A small water cylinder thrusts against an upright eye plate, and this piece braces that plate on a 9 mm MDF base. The thrust runs along the piece's length, 22.3 mm above the base: 20 N in use, 45 N in a shove, and 7 N the other way. The eye plate is 3 mm thick, crosses this piece at right angles in the middle, and has a slot 3.2 mm wide and 7 mm high, open at its lower edge. The base offers a through slot 3.2 mm wide with a straight length of 24 mm and round ends. Nothing may stand out below the base. Indoor use; 20,000 a year, put together by a learner with wood glue.

A shove tips the foot with 45 N x 22.3 mm = 1.0 N m. Glued only by its 33 x 3 mm underside, it would see 1003 x 6/(3 x 33²) = 1.8 MPa of peel at its end, and MDF splits at roughly 0.6 MPa. So it gets a tenon 24 mm long and 8 mm deep, whose two faces put 384 mm² of glue in shear. The tenon ends 1 mm above the table side of the base.

The piece is routed from 3 mm plywood. Above the base it is a segment of a circle, 33 mm long and 14 mm high. A 3.2 mm slot runs from its crown down to 7 mm, where it meets the eye plate's own slot, so each plate keeps the other upright. Small round reliefs at the slot's floor and the tenon's root let the square edges seat.

The part in CadQuery (millimetres):

```python
"""Anchor foot."""

from math import cos, radians, sin
import cadquery as cq

PLY = 3  # sanded to 0.1
GLUE_SLOT = 3.2
RELIEF = 0.8
ANCHOR_FOOT_L = 33
ANCHOR_FOOT_H = 14
ANCHOR_TENON_L, ANCHOR_TENON_H = 24, 8


def along(point, length, angle):
    return (point[0] + length * cos(radians(angle)), point[1] + length * sin(radians(angle)))


def relieve(corner, angle):
    """Clears a square inside corner whose open side lies toward angle."""
    center = along(corner, RELIEF - 0.01, angle)
    return cq.Workplane("XY").moveTo(*center).circle(RELIEF).extrude(PLY)


# A circle's segment that stands on the x axis
foot = (
    cq.Workplane("XY")
    .moveTo(ANCHOR_FOOT_L / 2, 0)
    .threePointArc((0, ANCHOR_FOOT_H), (-ANCHOR_FOOT_L / 2, 0))
    .close()
    .extrude(PLY)
)

# The tenon below it
tenon = (
    cq.Workplane("XY")
    .moveTo(0, -ANCHOR_TENON_H / 2)
    .rect(ANCHOR_TENON_L, ANCHOR_TENON_H)
    .extrude(PLY)
)
foot = (
    foot.union(tenon)
    .cut(relieve((ANCHOR_TENON_L / 2, 0), -45))
    .cut(relieve((-ANCHOR_TENON_L / 2, 0), -135))
)

# A halving slot, from half the height out through the top
slot = (
    cq.Workplane("XY")
    .moveTo(0, ANCHOR_FOOT_H)
    .rect(GLUE_SLOT, ANCHOR_FOOT_H)
    .extrude(PLY)
)
foot = (
    foot.cut(slot)
    .cut(relieve((-GLUE_SLOT / 2, ANCHOR_FOOT_H / 2), 45))
    .cut(relieve((GLUE_SLOT / 2, ANCHOR_FOOT_H / 2), 135))
)

result = foot
```
